This screw does two jobs in the rod guide of a threading tool: its shank is the pin that a slotted plate pushes along, and tightening it locks plate and jaw together. Fingers only, often oily.

Heights are from the plate's top face. The plate is 1.21 mm thick with a 4.1 mm slot, and may stay 0.35 mm below the screw's bearing face when slack. The jaw's top lies 4.31 mm down; it is 4 mm thick and tapped M4 × 0.7 right through. The floor under it is at 9.7 mm.

The screw travels from 10.8 to 17.8 mm from the tool's axis. The plate has a 14.5 mm centre hole and a 44 mm rim, and the bearing face must not overhang either. Above the plate there is 8.8 mm of room. Each tool takes three, so 60,000 a year.

Everything here is round about one axis, so it is turned complete from free-cutting steel bar, knurled, threaded and parted off in one chucking, then nickel plated.

The bearing collar is 6.5 mm across. At the inner end of travel the hole's edge is 10.8 − 7.25 = 3.55 mm away, so a 3.25 mm radius stays on the plate. Above the collar the head widens to 8 mm for the fingers, with 30 straight flutes against oil. It is 5 mm high in all.

The shank is 8.6 mm long. It passes through the whole jaw, whose underside is at 8.31 mm, and stops 1.1 mm above the floor, so tightening pulls the jaw up and never jacks it.

Only the last 6 mm is threaded. The upper 2.6 mm stays plain and covers the 1.56 mm in which the plate can lie, so the slot runs on a smooth pin. A 0.5 mm chamfer helps the screw find the jaw.

The model, in FreeCAD:

```python
"""Thumbscrew. The collar bears at z = 0; the plain top of the shank follows the cam."""

import FreeCAD as App
import Part
from FreeCAD import Vector

THUMB_D, THUMB_H, THUMB_EDGE = 8, 5, 0.4
FLUTES, FLUTE_DEPTH = 30, 0.3  # straight knurl
COLLAR_D, COLLAR_H = 6.5, 1
THUMB_M = 4
THUMB_L = 8.6
THUMB_LEAD = 0.5

head = Part.makeCylinder(THUMB_D / 2, THUMB_H - COLLAR_H, Vector(0, 0, COLLAR_H))
rims = [e for e in head.Edges if isinstance(e.Curve, Part.Circle)]
head = head.makeChamfer(THUMB_EDGE, rims)

r = THUMB_D / 2
profile = Part.makePolygon([
    Vector(r + FLUTE_DEPTH, 0, 0),
    Vector(r, FLUTE_DEPTH, 0),
    Vector(r - FLUTE_DEPTH, 0, 0),
    Vector(r, -FLUTE_DEPTH, 0),
    Vector(r + FLUTE_DEPTH, 0, 0),
])
flute = Part.Face(profile).extrude(Vector(0, 0, THUMB_H))
flutes = [
    flute.rotated(Vector(0, 0, 0), Vector(0, 0, 1), i * 360 / FLUTES)
    for i in range(FLUTES)
]

collar = Part.makeCylinder(COLLAR_D / 2, COLLAR_H)

shank = Part.makeCylinder(THUMB_M / 2, THUMB_L, Vector(0, 0, -THUMB_L))
tip = [e for e in shank.Edges if e.BoundBox.ZMax < -THUMB_L / 2]
shank = shank.makeChamfer(THUMB_LEAD, tip)

result = head.cut(flutes).fuse([collar, shank]).removeSplitter()
Part.show(result)
```
